Some 30,000 times a year, the outer edge of a rubber bellows must be held watertight against the flat ceiling of a round well in a mower's underside. About the well's axis, the bellows has a bead at 48.9 mm radius, 2.4 mm wide and 3 mm high, which seals when squeezed to 2.4 mm, and from it a 0.9 mm sheet runs inward along the ceiling and folds down inside 44 mm radius. The ceiling has six holes for 3.5 mm screws, evenly spaced at 54 mm radius, the well's wall stands at 61 mm, and wet grass strikes the part from below.

An even squeeze all round is the whole task, so the part is one stiff ring that meets the ceiling outside the bead. When the screws are tight, plastic lies on plastic and the groove's depth of 2.4 mm alone sets the squeeze.

The groove is 3.6 mm wide, which gives the 2.4 mm bead room to spread. Its inner lip stops 1 mm short of the ceiling, so the 0.9 mm sheet passes without being cut. The lip's edge is rounded at 0.6 mm where the rubber bends over it.

The ring is 4 mm thick and reaches from 45.3 to 59 mm radius, clear of both the fold and the well's wall. The six 4 mm holes lie outside the bead, on its wet side, so water at the screws doesn't pass the bead.

Glass-filled nylon keeps its stiffness between screws under lasting load. It is injection moulded, with all features open along the axis.

The part in CadQuery (millimetres):

```python
"""Clamp ring, drawn as fitted: z runs up the well's axis, and the well's ceiling is at z = 100."""

import math
import cadquery as cq

CLEAR = 3.9
WELL_Z = 100
CLAMP_R = 54
FOLD_T = 0.9
BEAD_SET = 2.4
BEAD_GROOVE = 3.6
BEAD_RS = (24.3, 48.9)


def lean(height, draft):
    return abs(height) * math.tan(math.radians(draft))


def peg(d, z0, z1, draft=0.6):
    """A boss or a core pin, d across at z0 and narrowing toward z1."""
    return cq.Solid.makeCone(
        d / 2,
        d / 2 - lean(z1 - z0, draft),
        abs(z1 - z0),
        cq.Vector(0, 0, z0),
        cq.Vector(0, 0, math.copysign(1, z1 - z0)),
    )


r, foot, floor, lip = CLAMP_R, WELL_Z - 4, WELL_Z - BEAD_SET, WELL_Z - FOLD_T - 0.1
inner, outer = (BEAD_RS[1] + way * BEAD_GROOVE / 2 for way in (-1, 1))

clamp = (
    cq.Workplane("XZ")
    .polyline([
        (inner - 1.8, foot),
        (r + 5, foot),
        (r + 4.9, WELL_Z),
        (outer + 0.05, WELL_Z),
        (outer, floor),
        (inner, floor),
        (inner - 0.05, lip),
        (inner - 1.7, lip),
    ])
    .close()
    .revolve(360, (0, 0, 0), (0, 1, 0))
)
# the lip's inner edge is the second smallest circle, after the foot's
clamp = clamp.edges("%CIRCLE").edges(cq.selectors.RadiusNthSelector(1)).fillet(0.6)

hole = peg(CLEAR + 0.1, WELL_Z, foot)
holes = cq.Workplane("XY").polarArray(r, 30, 360, 6).eachpoint(lambda loc: hole.moved(loc))

result = clamp.cut(holes)
```
